**Joint between a rocking lever and a vertical push shaft**
- A lever drives the shaft up and down six times a second. Its end holds a sliding block, which turns on a hardened cross pin, 8 mm in diameter and 30 mm long. The pin itself must not turn or wander.
- Sizes from the pin's axis:
  - Lever and block are 16 mm thick. The lever reaches 14 mm above and below the axis, runs on past the shaft's axis on both sides, and tilts 7.5° each way.
  - The shaft ends in an M8 stud, pointing up, with its tip 20.8 mm below and the shaft's shoulder 42.8 mm below.
- The height of the pin over the shaft must be adjustable in steps under 1 mm, and a nut on the stud then locks it.
- Load: about 4,000 N along the shaft, in a jam 1 mm before the end of the stroke.
- Indoors, with grease from the block. 60 pieces a year.

A fork on a threaded foot does both jobs: it holds the pin on both sides of the lever, and it screws up or down on the stud. It fits the lever either way round, so it can be set in half turns of M8, which is 0.625 mm.

The slot is 16.2 mm wide, 0.1 mm clear on each side. Its floor lies 18.8 mm below the pin. Tilted, the lever reaches 14 / cos 7.5° + 10 x tan 7.5° = 15.4 mm down inside the 20 mm deep fork, so more than 3 mm stays free. Below the floor are 14 mm of thread, of which the stud fills 12.

The body is 30 mm wide, as long as the pin, which leaves cheeks of 6.9 mm. In a jam each hole bears 2,000 N / (8 x 6.9 mm) = 36 N/mm², so plain C45 is enough without hardening. The holes are 7.98 mm and grip the pin, so that only the block turns.

I mill it from bar and ream the pin's hole before the slot is opened, which keeps both cheeks in line.

The part in FreeCAD (millimetres):

```python
"""Clevis. Turned on its stud to line up with the lever and to set the shaft's lowest place, then locked by its jam nut.

The origin lies in the middle of the foot's underside, z up; the pin's axis runs along x, 32.8 above it.
"""

import FreeCAD as App
import Part
from FreeCAD import Vector
from math import asin, degrees, radians, tan

PRESS = 0.02
CLEVIS_Z = 496
CLEVIS_PIN = (8, 30)
LEVER_L = 250
LEVER_Z = 496
LEVER_T = 16
LEVER_ARM = 100
CRANK_R = 13
LEVER_TILT = degrees(asin(CRANK_R / LEVER_ARM))
STROKE = 2 * LEVER_L * tan(radians(LEVER_TILT))
RIGHT = Vector(1, 0, 0)
UP = Vector(0, 0, 1)

pin = LEVER_Z + STROKE / 2 - CLEVIS_Z
top = pin + 10

# body, rounded along its two long top edges
clevis = Part.makeBox(30, 20, top, Vector(-15, -10, 0))
top_edges = [e for e in clevis.Edges
             if abs(e.CenterOfMass.z - top) < 0.01 and abs(abs(e.CenterOfMass.y) - 10) < 0.01]
clevis = clevis.makeFillet(8, top_edges)

# slot for the lever
slot = LEVER_T + 0.2
clevis = clevis.cut(Part.makeBox(slot, 20, top - 14, Vector(-slot / 2, -10, 14)))

# pin and stud holes
clevis = clevis.cut(Part.makeCylinder((CLEVIS_PIN[0] - PRESS) / 2, 30, Vector(-15, 0, pin), RIGHT))
clevis = clevis.cut(Part.makeCylinder(8 / 2, 14, Vector(0, 0, 0), UP))

result = clevis.removeSplitter()
Part.show(result)
```
